The sliding bolt that locks a ladder hinge; a person's weight hangs on it.

Datum: the pivot axis, with r along the line of sliding and z = 0 at the hinge's mid-plane.

- Two discs, at z = 1.86 to 4.9 either side, have notches. Two fork shells, at 8.52 to 10.8, have slots. Notches and slots are 5.80 mm wide at r = 37.5 and 6.50 at 45.5, with straight flanks.
- Locked, the nose is at r = 37.5; it lifts by 9.5 mm.
- A lever's cheeks, at z = 11.15 to 13.43 either side, hold the pawl in jaws 9 mm wide along r.
- A spring with a 10.8 mm bore pushes on it at r = 54. The spring's other end rests on a plate at r = 81 to 83.3, with a window 6.75 x 8.2 mm, longer along z.
- Force: 7.8 kN from the discs to the shells.
- 180,000 a year.

All widths lie in one plane, so the pawl can be blanked from 6.35 mm C45 plate and hardened to 45 HRC. Only the nose is ground: its two flanks taper by 2.5 degrees over 8 mm, to 5.65 mm at the tip. That leaves 0.15 mm of play in notches and slots. The angle is below greased steel's friction angle, so load can't push the pawl out.

The body is 16.4 mm wide and fits between the shells. Ears 8 mm long reach 14 mm either side, through the slots and into the lever's jaws. At the ears the shear is 3,900 / 48 = 81 MPa. Bending in the body is about 220 MPa, low for this hardness.

Behind the body a stem 7.8 mm wide guides the spring; its 10.1 mm diagonal fits the bore. It is 33 mm long, so it stays in the plate's window even when locked. Zinc plating is followed by baking, because the steel is hard.

The part in CadQuery (millimetres):

```python
"""Pawl. Its tapered nose is at x = 0. The ears run in the fork's slots, and the body between its shells."""

from math import radians, tan
import cadquery as cq

NOSE_R = 37.5
TAPER = 2.5  # of each flank of nose, notches and slots: it leads the pawl in, and load can't drive it out
PAWL_T, PAWL_H, PAWL_W = 6.35, 16.5, 16.4
EAR_H, EAR_W = 8, 28
STEM_W, STEM_L = 7.8, 33
LEFT_MIDDLE = (False, True, True)


def flank(r):
    """Half the width of the seated pawl at that radius."""
    return PAWL_T / 2 - (NOSE_R + EAR_H - r) * tan(radians(TAPER))


ears = cq.Workplane("XY").box(EAR_H, PAWL_T, EAR_W, centered=LEFT_MIDDLE)
body = cq.Workplane("XY").box(PAWL_H, PAWL_T, PAWL_W, centered=LEFT_MIDDLE)
stem = cq.Workplane("XY").box(PAWL_H + STEM_L, PAWL_T, STEM_W, centered=LEFT_MIDDLE)
part = ears.union(body).union(stem).edges("|Y").fillet(0.5)

wedge = (
    cq.Workplane("XY")
    .polyline([(0, flank(NOSE_R)), (EAR_H, PAWL_T / 2), (0, PAWL_T / 2)])
    .close()
    .extrude(EAR_W, both=True)
)

result = part.cut(wedge).cut(wedge.mirror("XZ"))
```
